A pair of these plates, 55 mm apart, turns one shell of a clamshell grab; 60 are needed a year. Measured from the shell's pivot with the shell open, x outward and y up, each plate sits on a 90 mm cross tube at (70, 54), holds a 40 mm cylinder pin at (90, 145) and a 50 mm link pin at (-73.5, -6.5), and meets a fixed upright stop face at x = -12, which runs from y = 130 to 160. A flag on each pin is held by an M10 screw 38 mm from the pin's centre, straight inward at the cylinder pin and 45° outward and down at the link pin. Each pair takes 100 kN from the cylinder, up to 255 kN from the link and 47 kN at the stop, outdoors in wet grit.

The link pin sets the thickness. Half of 255 kN on a 50 mm pin in 20 mm plate is 128 MPa, which S355 carries. A rim of 50 mm radius leaves 24.9 mm on each side of the hole, and the flag's M10 thread takes 10 mm out of one side. The 39.8 mm left across both holes see up to 160 MPa, which S355 carries too.

One outline joins the three rims with straight lines: 50 mm radius at the link, 66 mm round the tube and 44 mm at the cylinder pin. The nose is a flat 36 mm high, 3 mm more than the stop at each end, so the stop bears over its full height.

The plate is profile-cut, and its pin holes are bored to 40.2 and 50.2 mm. The tube hole is 90.4 mm, which leaves a little play for welding while a setting bar lines the plate up with its twin. Both plates have the two M10 threads, so one drawing serves the pair.

The part in CadQuery (millimetres):

```python
"""Far arm."""

from math import acos, atan2, cos, degrees, hypot, radians, sin
import cadquery as cq

PIN_HOLE = 40.2
LUG_T = 20
LINK_HOLE = 50.2
LINK_R = 50
FLAG_ARM = 38
WELD_GAP = 0.4  # on the diameter, where a round piece is welded into a cut hole
PIVOT_Y = 80
TUBE_AT = (70, 54)
TUBE = 90
HUB_R = 62
ROD_AT = (90, 145)
FAR_LINK_AT = (-73.5, -6.5)
NOSE_Y = 145
FAR_FLAG = -45
ROD_FLAG = 180
POST_Y = 48
STOP = (100, 20, 30)


def polar(at, r, angle):
    return at[0] + r * cos(radians(angle)), at[1] + r * sin(radians(angle))


def belt(*lobes):
    """The closed line drawn anticlockwise round circles (x, y, r) and sharp corners (x, y)."""
    lobes = [(*p, 0)[:3] for p in lobes]
    pairs = list(zip(lobes, lobes[1:] + lobes[:1]))
    outs = [degrees(atan2(b[1] - a[1], b[0] - a[0]) - acos((a[2] - b[2]) / hypot(b[0] - a[0], b[1] - a[1]))) for a, b in pairs]
    line = cq.Workplane("XY").moveTo(*polar(lobes[0], lobes[0][2], outs[-1]))
    for (a, b), before, out in zip(pairs, outs[-1:] + outs, outs):
        if a[2]:
            middle = before + (out - before) % 360 / 2
            line = line.threePointArc(polar(a, a[2], middle), polar(a, a[2], out))
        line = line.lineTo(*polar(b, b[2], out))
    return line.close()


def plate(outline, t, *holes):
    """A flat plate about z = 0, with holes (x, y, d)."""
    for x, y, d in holes:
        outline = outline.moveTo(x, y).circle(d / 2)
    return outline.extrude(t / 2, both=True)


def arm_holes(link, flag):
    return [(*ROD_AT, PIN_HOLE), (*link, LINK_HOLE)], [polar(ROD_AT, FLAG_ARM, ROD_FLAG), polar(link, FLAG_ARM, flag)]


def arm(link, flag, *heel):
    nose = POST_Y + STOP[1] - PIVOT_Y  # meets the stop block when the shell is open
    outline = belt(*heel, (*TUBE_AT, HUB_R + 4), (*ROD_AT, 44), (nose, NOSE_Y + 18), (nose, NOSE_Y - 18), (nose + 4, 70))
    pins, screws = arm_holes(link, flag)
    return plate(outline, LUG_T, (*TUBE_AT, TUBE + WELD_GAP), *pins, *[(*p, 10) for p in screws])


result = arm(FAR_LINK_AT, FAR_FLAG, (*FAR_LINK_AT, LINK_R), (0, -25))
```
